Eighteen pairs of copper plates stand in a circle and must be squeezed onto a pin and an arm. Four ring-shaped springs do it, and this is one of them.

- Each pair has a seat in its back, with a round floor of 3.1 mm radius, 40.5 mm from the circle's axis. Pairs are 20 degrees apart, with 8 mm free between them.
- Inward force wanted: about 20 N on each pair, with the seats 0.8 to 1.3 mm further out than at rest.
- At fitting, the seats may move out by 4.2 mm, and the spring must recover.
- It has to be replaceable on site, so it must open and close again.
- A single 50 Hz phase of 1600 A runs through the ring. Contacts may reach about 100 °C.

Yearly need: 80,000.

Pairs 20 degrees apart feel 2T·sin 10° = 0.35T, so 20 N needs a tension near 58 N. The seat takes a 6 mm coil, whose centre line is then 273 mm round.

I choose 1.2 mm wire and 184 coils: 70,000 × 1.2⁴ / (8 × 4.8³ × 184) = 0.89 N/mm. Wound close to 230 mm with 16 N of initial tension, the spring pulls about 55 N at rest and 59 to 62 N in use. So soft a rate keeps the force even as the seats move.

The ends are open hooks, turned square to each other and linked, which the pull keeps together and a fitter can undo. The joint takes 7.5 mm and lies between two pairs.

Spring-hard stainless 304 of low permeability suits the heat and the field. The spring is wound straight on a wire former, then stress-relieved and preset, because the hooks reach about 1,500 MPa at the 4.2 mm spread.

CAD program (FreeCAD, mm):

```python
"""Garter spring."""

import FreeCAD as App
import Part
from FreeCAD import Vector
from math import cos, radians, sin

SEAT_R = 40.5  # floors of the spring seats
WIRE = 1.2
COIL_D = 6
COIL_R = (COIL_D - WIRE) / 2
COILS = 184
COIL_STEP = 1.9  # degrees of the ring
GARTER_R = SEAT_R + COIL_D / 2
HOOK_GAP = 360 - (COILS + 1 / 4) * COIL_STEP  # taken by the linked hooks
HOOK_TIP = 70  # degrees that a hook runs on past its crown; its mouth still passes the other hook's wire
HOOK_LAP = WIRE + 0.03  # between the crowns of the linked hooks


def polar(r, angle, z=0):
    return Vector(r * cos(radians(angle)), r * sin(radians(angle)), z)


def arc_points(centre, start, way, a, b):
    """Start, middle and end of an arc from angle a to b, on the circle that leaves start along way."""
    spoke = start - centre
    side = way * spoke.Length
    return [centre + spoke * cos(radians(t)) + side * sin(radians(t)) for t in (a, (a + b) / 2, b)]


def hook(start, way, crown):
    """An open end turn, bent up so that its crown lies on the spring's centre line: the arc to the crown, and the tip."""
    chord = crown - start
    across = chord - way * chord.dot(way)
    centre = start + across * (chord.dot(chord) / (2 * across.dot(across)))
    return [arc_points(centre, start, way, a, b) for a, b in ((0, 180), (180, 180 + HOOK_TIP))]


def garter_path():
    """The wire's centre line: first hook, coils in half turns, and a quarter turn that sets the last hook square to the first."""
    spots = [polar(GARTER_R + (-1) ** k * COIL_R, (HOOK_GAP + k * COIL_STEP) / 2) for k in range(2 * COILS + 2)]
    down = Vector(0, 0, -1)
    coils = [
        arc_points((a + b) * 0.5, a, down * (-1) ** k, 0, 180)
        for k, (a, b) in enumerate(zip(spots[:-2], spots[1:-1]))
    ]
    a, b = spots[-2:]
    quarter = arc_points((a + b) * 0.5, a, down, 0, 90)
    first = hook(spots[0], Vector(0, 0, 1), Vector(GARTER_R, -HOOK_LAP / 2, 0))
    last = hook(quarter[-1], (b - a).normalize(), Vector(GARTER_R, HOOK_LAP / 2, 0))
    arcs = [points[::-1] for points in reversed(first)] + coils + [quarter] + last
    return [Part.Arc(*points).toShape() for points in arcs]


edges = garter_path()
path = Part.Wire(edges)
tip = edges[0]
section = Part.makeCircle(WIRE / 2, tip.valueAt(tip.FirstParameter), tip.tangentAt(tip.FirstParameter))
spring = path.makePipeShell([Part.Wire([section])], True, False)

result = spring
Part.show(result)
```
